A robot's lower arm is balanced by compression springs in a can. You are designing the can's wall, 400 a year.

Take the lid's shoulder as zero, measured downward. The lid's spigot is 191.0 mm across and reaches 26 mm into the can. It has eight radial M10 threads, evenly spaced, 14 mm down. At 666 mm the can stands on the shoulder of a steel end piece that also has a 191.0 mm spigot and will be joined for good. Between them a greased iron piston, 191.0 mm across, slides 290 mm. The outer spring measures 186 mm.

The springs pull lid and end piece apart with up to 14.4 kN, on every cycle. The robot's arm passes 128 mm from the can's axis. The plant is dusty.

Strength hardly matters here. 14.4 kN over a 203 mm tube with a 5.8 mm wall is about 4 MPa. What matters is a smooth, round bore for the piston and enough wall for the lid's screws.

I saw the piece from S355 tube, 203 × 6, to 666 mm and hone it to 191.4 mm. That leaves 0.4 mm on the diameter round piston and spigots. S355 also welds well to the end piece. The outside radius of 101.5 mm clears the arm at 128.

Eight 10.5 mm holes lie 14 mm from the upper end, which leaves 8.75 mm of metal beyond each. If the screws share the pull, each takes 1.8 kN and bears on the wall with 1,800 / (10 × 5.8) = 31 MPa. The outside is painted and the bore stays bare under its grease.

The model, in FreeCAD:

```python
"""Balancer tube. Z points up, and z = 0 lies 74 mm above the lid's shoulder, on the pivot from which the can hangs."""

import math
import FreeCAD as App
import Part
from FreeCAD import Vector

Z = Vector(0, 0, 1)


def polar(radius, angle):
    return radius * math.cos(math.radians(angle)), radius * math.sin(math.radians(angle))


def ring(radius, count, start=0):
    return [polar(radius, start + 360 * k / count) for k in range(count)]


BALANCER_TUBE = (203, 5.8)
BALANCER_Z = (-740, -74)
BALANCER_SCREW_Z, BALANCER_SCREW_COUNT = -88, 8


def tube(d, wall, z0, z1, cuts=()):
    outside = Part.makeCylinder(d / 2, z1 - z0, Vector(0, 0, z0))
    bore = Part.makeCylinder(d / 2 - wall, z1 - z0 + 2, Vector(0, 0, z0 - 1))
    return outside.cut(bore).cut(list(cuts))


BALANCER_R = BALANCER_TUBE[0] / 2
BALANCER_WAYS = [Vector(x, y, 0) for x, y in ring(1, BALANCER_SCREW_COUNT, 22.5)]
BALANCER_HOLES = [
    Part.makeCylinder(10.5 / 2, BALANCER_TUBE[1] + 2, way * (BALANCER_R - BALANCER_TUBE[1] - 1) + Z * BALANCER_SCREW_Z, way)
    for way in BALANCER_WAYS
]

result = tube(*BALANCER_TUBE, *BALANCER_Z, BALANCER_HOLES)
Part.show(result)
```
